This plate closes a robot's gear case and carries three servo motors. Datum: the centre shaft's axis on the case face; x left, y up. Dimensions in mm.

- Motor axes: (65.2, 30.4), (−43.5, 43.5), (−42.4, −42.4). Motor faces lie 14 behind the case face. Flange 80 square with corners rounded to 5.6, pilot 70 × 3, four M5 screws on a 90 circle, 8 of thread available. Each motor weighs 3.2 kg, peaks at 5.7 N m, and comes out with its pinion, up to 63 across.
- The centre shaft's bearing, 10 × 19 × 5, sits flush with the case face.
- The case has M6 threads at (11, 73), (11, −72), (−73, 0), (34, −44), (64, 77), and 6 mm dowels at (11, 60), (24, −64).
- Case walls limit x to 52 below y = −20, 46 below −50, and 30 below −70.

Grease inside, coating mist outside. 400 yearly.

Each pinion's distance from its wheel depends on where its motor pilot lies from the centre shaft and the dowels, so all three pilots are bored from the gear side, in one holding with the bearing seat and the dowel holes. I mill it from 6061-T6 plate, 14 mm thick as the motor faces demand.

The 70 mm pilots go right through, and a motor leaves with its 63 mm pinion. Round each runs an O-ring groove, 1.5 deep. The M5 threads are blind, 9.2 deep, so grease cannot creep out along the screws. The face toward the case has no groove; it is sealed with liquid gasket.

The bearing seat is 19 mm wide and 5 deep, cut from the gear side, with a 16.5 mm relief behind it that keeps the inner ring free. One dowel enters a reamed hole. The other enters a slot pointing at the first, so the plate is located without the two distances having to agree.

The outline passes the motor flanges by 0.4 mm at the tightest and steps in to x = 50 beside the case wall. Two M5 threads in the −x edge take cable clips.

CAD program (FreeCAD, mm):

```python
"""Motor plate. z runs along the centre shaft, from the motors into the case: the motor faces lie at z = 74, and the case face, the brief's datum, at z = 88."""

import math
import FreeCAD as App
import Part
from FreeCAD import Vector

X, Z = Vector(1, 0, 0), Vector(0, 0, 1)
EDGE = 0.5  # lead-in chamfer
SLOT_PLAY, SLOT_TRAVEL = 0.02, 1  # of a dowel in its slot, across and along
PITCHES = {3: 0.5, 4: 0.7, 5: 0.8, 6: 1, 8: 1.25, 10: 1.5, 12: 1.75, 16: 2}
CLEAR = {3: 3.4, 4: 4.5, 5: 5.5, 6: 6.6, 8: 9, 10: 11, 12: 13.5, 16: 18}
SINKS = {4: 8, 5: 10, 6: 11, 8: 15, 10: 18, 12: 20}
CORD, GROOVE_WIDTH, GROOVE_DEPTH = 2, 3, 1.5  # O-rings in face grooves
BEARINGS = {6800: (10, 19, 5)}
WRIST_MOTOR = {"pilot": 70, "circle": 90, "screw": 5}
MODULE = 1.5


def ring(centre, d, count):
    """Points on a bolt circle that straddle the axes."""
    return [centre + Vector(*polar(d / 2, 360 * (k + 0.5) / count), 0) for k in range(count)]


def polar(r, angle):
    return r * math.cos(math.radians(angle)), r * math.sin(math.radians(angle))


def rod(d, length, origin, way):
    return Part.makeCylinder(d / 2, length, origin, way)


def cone(d0, d1, length, origin, way):
    return Part.makeCone(d0 / 2, d1 / 2, length, origin, way)


def bore(way, centre, d, depth, fit=True):
    """A round seat with its mouth at centre."""
    lead = [lead_in(way, centre, d)] if fit else []
    return [rod(d, depth, centre, -way), *lead]


def lead_in(way, centre, d):
    """The chamfer at the mouth of a seat."""
    return cone(d + 2 * EDGE, d - 2 * EDGE, 2 * EDGE, centre, -way)


def groove(way, centre, bore):
    """A face groove for an O-ring of that bore."""
    mean = bore + CORD
    return [rod(mean + GROOVE_WIDTH, GROOVE_DEPTH, centre, -way).cut(rod(mean - GROOVE_WIDTH, GROOVE_DEPTH, centre, -way))]


def holes(way, spots, d, depth, kind="through", sink=()):
    """Equal holes. kind: through, tap or ream; sink: a counterbore's diameter and depth."""
    out = []
    for p in spots:
        out.append(rod(d, depth, p, -way))
        if kind == "tap":
            out.append(rod(round(d - PITCHES[d], 1), depth + 3 * PITCHES[d], p, -way))
        if sink:
            out.append(rod(*sink, p, -way))
    return out


def dowel_slot(way, centre, toward, d, depth):
    """For the dowel that only clocks a piece: it points toward the dowel or pilot that locates it, so that their distance may scatter."""
    r = (d + SLOT_PLAY) / 2
    along = (toward - centre).normalize()
    side = way.cross(along)
    a = centre - along * (SLOT_TRAVEL / 2)
    b = centre + along * (SLOT_TRAVEL / 2)
    outline = [
        Part.LineSegment(a - side * r, b - side * r),
        Part.Arc(b - side * r, b + along * r, b + side * r),
        Part.LineSegment(b + side * r, a + side * r),
        Part.Arc(a + side * r, a - along * r, a - side * r),
    ]
    face = Part.Face(Part.Wire([curve.toShape() for curve in outline]))
    return [face.extrude(way * -depth)]


def motor_seat(motor, centre, way, depth, thread):
    """Pilot bore, O-ring groove and four threads for a motor's flange."""
    return [
        *bore(way, centre, motor["pilot"], depth),
        *groove(way, centre, motor["pilot"] + 4),
        *holes(way, ring(centre, motor["circle"], 4), motor["screw"], *thread),
    ]


PLATE_BACK = 74
CASE_BACK = 88
WRIST_STAGES = {"roll": (58, 38, 25), "bend": (45, 37, 135), "twist": (40, 40, 225)}  # teeth of wheel and pinion, angle
MOTOR_SPOTS = {axis: polar(MODULE * (wheel + pinion) / 2, angle) for axis, (wheel, pinion, angle) in WRIST_STAGES.items()}
CHEEK_RIGHT = 54
PLATE_SPOTS = [(11, 73), (11, -72), (-73, 0), (34, -44), (64, 77)]
PLATE_DOWELS = [(11, 60), (24, -64)]
PLATE_THICK = CASE_BACK - PLATE_BACK
PLATE_OUTLINE = [(-86, -84), (18, -84), (CHEEK_RIGHT - 4, -42), (CHEEK_RIGHT - 4, -16), (112, -16), (112, 84), (-86, 84)]

PLATE_CUTS = []
for spot in MOTOR_SPOTS.values():
    PLATE_CUTS += motor_seat(WRIST_MOTOR, Vector(*spot, PLATE_BACK), -Z, PLATE_THICK, (9.2, "tap"))
# plate screws
PLATE_CUTS += holes(-Z, [Vector(*p, PLATE_BACK) for p in PLATE_SPOTS], CLEAR[6], PLATE_THICK, sink=(SINKS[6], 6.5))
# dowel hole and dowel slot
PLATE_CUTS += holes(-Z, [Vector(*PLATE_DOWELS[0], PLATE_BACK)], 6, PLATE_THICK, "ream")
PLATE_CUTS += dowel_slot(-Z, Vector(*PLATE_DOWELS[1], PLATE_BACK), Vector(*PLATE_DOWELS[0], PLATE_BACK), 6, PLATE_THICK)
# bearing seat and relief
PLATE_CUTS += bore(Z, Vector(0, 0, CASE_BACK), BEARINGS[6800][1], BEARINGS[6800][2])
PLATE_CUTS += bore(Z, Vector(0, 0, CASE_BACK - BEARINGS[6800][2]), 16.5, 1.5, fit=False)
# cable clip threads
PLATE_HOLES = holes(-X, [Vector(PLATE_OUTLINE[0][0], y, PLATE_BACK + PLATE_THICK / 2) for y in (-26, 26)], 5, 6, "tap")

corners = [Vector(x, y, PLATE_BACK) for x, y in PLATE_OUTLINE]
plate = Part.Face(Part.makePolygon(corners + corners[:1])).extrude(Z * PLATE_THICK)
plate = plate.makeFillet(9, [e for e in plate.Edges if e.BoundBox.ZLength > PLATE_THICK / 2])
for cutter in PLATE_CUTS + PLATE_HOLES:
    plate = plate.cut(cutter)

result = plate.removeSplitter()
Part.show(result)
```
